- The fixed fin under a cargo drone's tail. It carries the rudder with its servo, and at its lower end the skid that the tail stands on.
- Datum: x down from the fuselage's axis, y forward.
- Top: butts on a stub of the tail cone at x 40; section 23.7 thick, nose at y -739. A 10 mm tube at y -812 reaches down to x 140, and a 3 mm pin at y -890 to x 50; both are glued. The servo's lead enters at y -846.
- Bottom: the skid's cap closes the fin at x 280; section 17.3 thick, nose at y -835, with a spigot 12 long.
- Rudder: starts at x 50, hinge line from y -908 to -915, nose radius 6.3, 25 degrees each way, on a 2 mm wire in a bush of 4 x 4.
- Servo: 35 x 30 x 10, lugs 39 apart, shaft 45 ahead of the hinge, under a 49 square cover.
- Loads: 23 N sideways in flight; 140 N up through the skid.
- 200 a year, outdoors.

Spar socket, servo pocket and hinge eye all have to sit inside one thin, tapered skin. Sintered PA12 gives them in one piece, painted white, with no tool.

The skin is 1 mm. The skid's push runs up through it: at the lower end some 160 mm of wall carries 140 N, or 0.9 MPa. Side load goes to the 10 mm tube, which sits in a socket 100 mm deep with a web of 1.6 mm to both sides. The small pin near the hinge keeps the fin from turning about the tube.

Behind, a cove of 7.2 mm radius surrounds the rudder's 6.3 mm nose, which leaves 0.9 mm to swing in. At its top is the inner hinge eye, with a seat for the bronze bush.

The servo lies in a walled pocket, open to one side, with pilot holes for its two screws and a 9 mm way for the lead and its plug. The lower end stays open until the skid's spigot closes it, so the powder can be cleared.

The part in FreeCAD (millimetres):

```python
"""Ventral fin."""

import math

import FreeCAD as App
import Part
from FreeCAD import Vector

GLUE = 0.15  # bond line
SEAM = GLUE / 2  # from the fin's top to the joint at STUB_X
PLAY = 0.3  # on the diameter of a hole that something slides, turns or is glued in
LEAD_IN = 0.5
SMALL_PILOT = 1.75
FLAP, WAIST, TRAIL = 50, 6.5, 1  # depth behind the hinge; half thickness there and at the trailing edge
WEDGE = (WAIST - TRAIL) / FLAP
COVE_R, COVE_LIP = 7.2, 4.5
FLAP_GAP = 0.8
PLUG_PLATE = 2
HORN_T = 2
HORN_X = FLAP_GAP + PLUG_PLATE + HORN_T / 2
WIRE_D = 2
EYE_L = 10
BUSH = (4, 4)
LINK = 45
SERVO, SERVO_X, SERVO_SHAFT = (35, 30, 10), 4, 7  # case; its distance from the arm; shaft behind its middle
SERVO_TILT, SERVO_LUG, SERVO_PITCH = 3, 1.5, 39
SERVO_MID = SERVO_X + SERVO[0] / 2
SERVO_PLUG_Y = 10
SERVO_WAY = 9
COVER = 49
COVER_T = 1.5
COVER_Z = -10.2
COVER_X = 19
# root x, root foil, tip x, tip foil; a foil is nose, run, up, down, waist, tail
FIN = (30, (-735, 172, 11.5, 11.5, WAIST, FLAP), 280, (-835, 80, 8, 8, WAIST, FLAP))
FIN_END = 280
STUB_X, TAIL_FLAP_X, TAIL_WALL = 40, 50, 1
TAIL_SPAR_D = 10
TAIL_SPAR_Y = -812
TAIL_SPAR_X = (18, 140)
PIN_D, PIN_L, TAIL_PIN_Y, TAIL_LEAD_Y = 3, 20, -890, -846


def pos(x, y=0, z=0):
    return App.Placement(Vector(x, y, z), App.Rotation())


def turn(axis, angle):
    return App.Placement(Vector(0, 0, 0), App.Rotation(axis, angle))


ALONG_X = turn(Vector(1, 1, 1), 120)  # x to y, y to z, z to x
FLIP = turn(Vector(1, 0, 0), 180)


def bore(place, d, z0, z1):
    """A cylinder along z of the place."""
    return Part.makeCylinder(d / 2, z1 - z0, Vector(0, 0, z0)).transformed(place.toMatrix())


def socket(place, d, depth):
    """A bore from z = 0 down, with a lead-in."""
    cone = Part.makeCone(d / 2 - 0.1, d / 2 + LEAD_IN + 0.1, LEAD_IN + 0.2, Vector(0, 0, -LEAD_IN))
    return [bore(place, d, -depth, 1), cone.transformed(place.toMatrix())]


def pad(place, width, length, z0, z1, radius=0):
    """A rectangle about the place, extruded along its z."""
    block = Part.makeBox(width, length, z1 - z0, Vector(-width / 2, -length / 2, z0))
    if radius:
        upright = [e for e in block.Edges if e.BoundBox.XLength < 0.01 and e.BoundBox.YLength < 0.01]
        block = block.makeFillet(radius, upright)
    return block.transformed(place.toMatrix())


def cut_all(shape, tools):
    for tool in tools:
        shape = shape.cut(tool)
    return shape.removeSplitter()


def curve(points):
    spline = BSpline = Part.BSplineCurve()
    spline.interpolate(Points=points, Parameters=[float(k) for k in range(len(points))])
    return spline.toShape()


def lines(*points):
    return [Part.LineSegment(a, b).toShape() for a, b in zip(points, points[1:])]


def foil_at(surface, x):
    root_x, root, tip_x, tip = surface
    share = (x - root_x) / (tip_x - root_x)
    return tuple(a + (b - a) * share for a, b in zip(root, tip))


def hollow(foil, wall):
    """The section of the room inside a printed wall."""
    nose, run, up, down, waist, tail = foil
    waist -= wall
    return (nose - 3 * wall, run - 3 * wall, up - wall, down - wall, waist, max((waist - 0.6) / WEDGE, 1))


def foil_height(foil, half, u):
    """Distance of one side from the chord at u * u of the curved part: round at the nose, tangent to the wedge behind."""
    nose, run, up, down, waist, tail = foil

    def shape(front, u):
        s, back = u * u, waist + (waist / 2 + WEDGE * run) / 3
        return u * (front * (1 - s) ** 2 * (1 + 2 * s) + 3 * back * s * s * (1 - s) + waist * s ** 3)

    crest = 0.6
    front = ((up if half > 0 else down) - shape(0, crest)) / (shape(1, crest) - shape(0, crest))
    return shape(front, u)


def foil_side(foil, x, half):
    """One side from nose to trailing edge: points of the curve, then the end of the wedge."""
    nose, run, up, down, waist, tail = foil
    points = [Vector(x, nose - u * u * run, half * foil_height(foil, half, u)) for u in [k / 16 for k in range(17)]]
    return [*points, Vector(x, nose - run - tail, half * (waist - WEDGE * tail))]


def foil_wire(foil, x):
    upper, lower = foil_side(foil, x, 1), foil_side(foil, x, -1)
    return Part.Wire([curve(upper[:-1]), *lines(upper[-2], upper[-1], lower[-1], lower[-2]), curve(lower[-2::-1])])


def panel(surface, x0, x1, wall=0):
    """A solid length of a wing, or with wall the room inside it."""
    sections = [foil_wire(hollow(foil_at(surface, x), wall) if wall else foil_at(surface, x), x) for x in (x0, x1)]
    return Part.makeLoft(sections, True, True)


def hinge_of(surface, x):
    """The inner end of a control surface's hinge: x along the hinge, y ahead."""
    a, b = (Vector(s, foil_at(surface, s)[0] - foil_at(surface, s)[1], 0) for s in (x, x + 100))
    angle = math.degrees(math.atan2(b.y - a.y, b.x - a.x))
    return App.Placement(a, App.Rotation(Vector(0, 0, 1), angle))


RUDDER_HINGE = hinge_of(FIN, TAIL_FLAP_X)
SERVO_AXIS = pos(HORN_X, LINK, 0)  # from a hinge
SERVO_SEAT = SERVO_AXIS * turn(Vector(1, 0, 0), -SERVO_TILT) * pos(0, SERVO_SHAFT, 0)
SERVO_SCREWS = [pos(SERVO_MID, j * SERVO_PITCH / 2) for j in (-1, 1)]


def servo_box(hinge):
    """What stands round a servo inside a wing."""
    seat = hinge * SERVO_SEAT
    return [
        pad(seat * pos(COVER_X), COVER + 4, COVER + 4, -20, COVER_Z + COVER_T + 1.7, 5),
        pad(seat * pos(COVER_X), COVER + 2, SERVO[1] + 4, -10, 20, 2),
        pad(seat * pos(SERVO_MID), 12, COVER + 2, -10, 20, 2),
    ]


def servo_pocket(hinge):
    seat = hinge * SERVO_SEAT
    return [
        pad(seat * pos(COVER_X), COVER + 0.6, COVER + 0.6, -20, COVER_Z + COVER_T + 0.1, 4.3),
        pad(seat * pos(COVER_X), COVER - 1, SERVO[1] + 1, -12, SERVO[2] / 2 + 0.4, 1),
        pad(seat * pos(SERVO_MID), 8.6, COVER - 1, -12, SERVO_LUG / 2, 1),
        *[bore(seat * at, SMALL_PILOT, 0, 7.2) for at in SERVO_SCREWS],
        bore(seat * pos(0, SERVO_PLUG_Y, 0) * ALONG_X, SERVO_WAY, -14, 0),  # the lead, toward the root
    ]


def flap_room(hinge, x0, x1):
    """The cove that a control surface swings in."""
    return [
        bore(hinge * ALONG_X, 2 * COVE_R, x0, x1),
        pad(hinge * pos((x0 + x1) / 2, COVE_LIP - 50), x1 - x0, 100, -20, 20),
    ]


def behind(hinge, y):
    """All that lies aft of y ahead of a hinge line."""
    return pad(hinge * pos(0, y - 100), 3000, 200, -40, 40)


def inner_eye(hinge):
    return [
        bore(hinge * ALONG_X, WIRE_D + LEAD_IN, -EYE_L, 0),
        *socket(hinge * ALONG_X, BUSH[0] + GLUE, BUSH[1]),
    ]


TAIL_SPAR_PLACE, TAIL_PIN_PLACE, TAIL_LEAD_PLACE = (pos(STUB_X, y, 0) * ALONG_X for y in (TAIL_SPAR_Y, TAIL_PIN_Y, TAIL_LEAD_Y))
surface = FIN
end = FIN_END
hinge = RUDDER_HINGE

x0 = STUB_X + SEAM
room = cut_all(panel(surface, x0 + 2, end + 1, wall=TAIL_WALL), [
    behind(hinge, COVE_R + TAIL_WALL),
    *servo_box(hinge),
    bore(TAIL_SPAR_PLACE, TAIL_SPAR_D + 3.5, 0, TAIL_SPAR_X[1] - STUB_X + 3),
    pad(pos((x0 + TAIL_SPAR_X[1]) / 2, TAIL_SPAR_Y), TAIL_SPAR_X[1] - x0, 1.6, -20, 20),
    pad(hinge * pos((end - x0) / 2 + 10, 42), end - x0 - 72, TAIL_WALL, -20, 20),
    bore(TAIL_PIN_PLACE, PIN_D + 4, 0, PIN_L / 2 + 2),
])
part = cut_all(panel(surface, x0, end), [
    *flap_room(hinge, 0, end),
    room,
    *inner_eye(hinge),
    *servo_pocket(hinge),
    *socket(TAIL_SPAR_PLACE * pos(0, 0, SEAM) * FLIP, TAIL_SPAR_D + PLAY, TAIL_SPAR_X[1] - STUB_X + 1),
    *socket(TAIL_PIN_PLACE * pos(0, 0, SEAM) * FLIP, PIN_D + PLAY, PIN_L / 2 + 0.5),
    bore(TAIL_LEAD_PLACE, SERVO_WAY + 2, -1, 9),
    pad(pos(x0, TAIL_SPAR_Y + 32) * ALONG_X, 36, 10, -1, 4, 4.5),
])

result = part
Part.show(result)
```
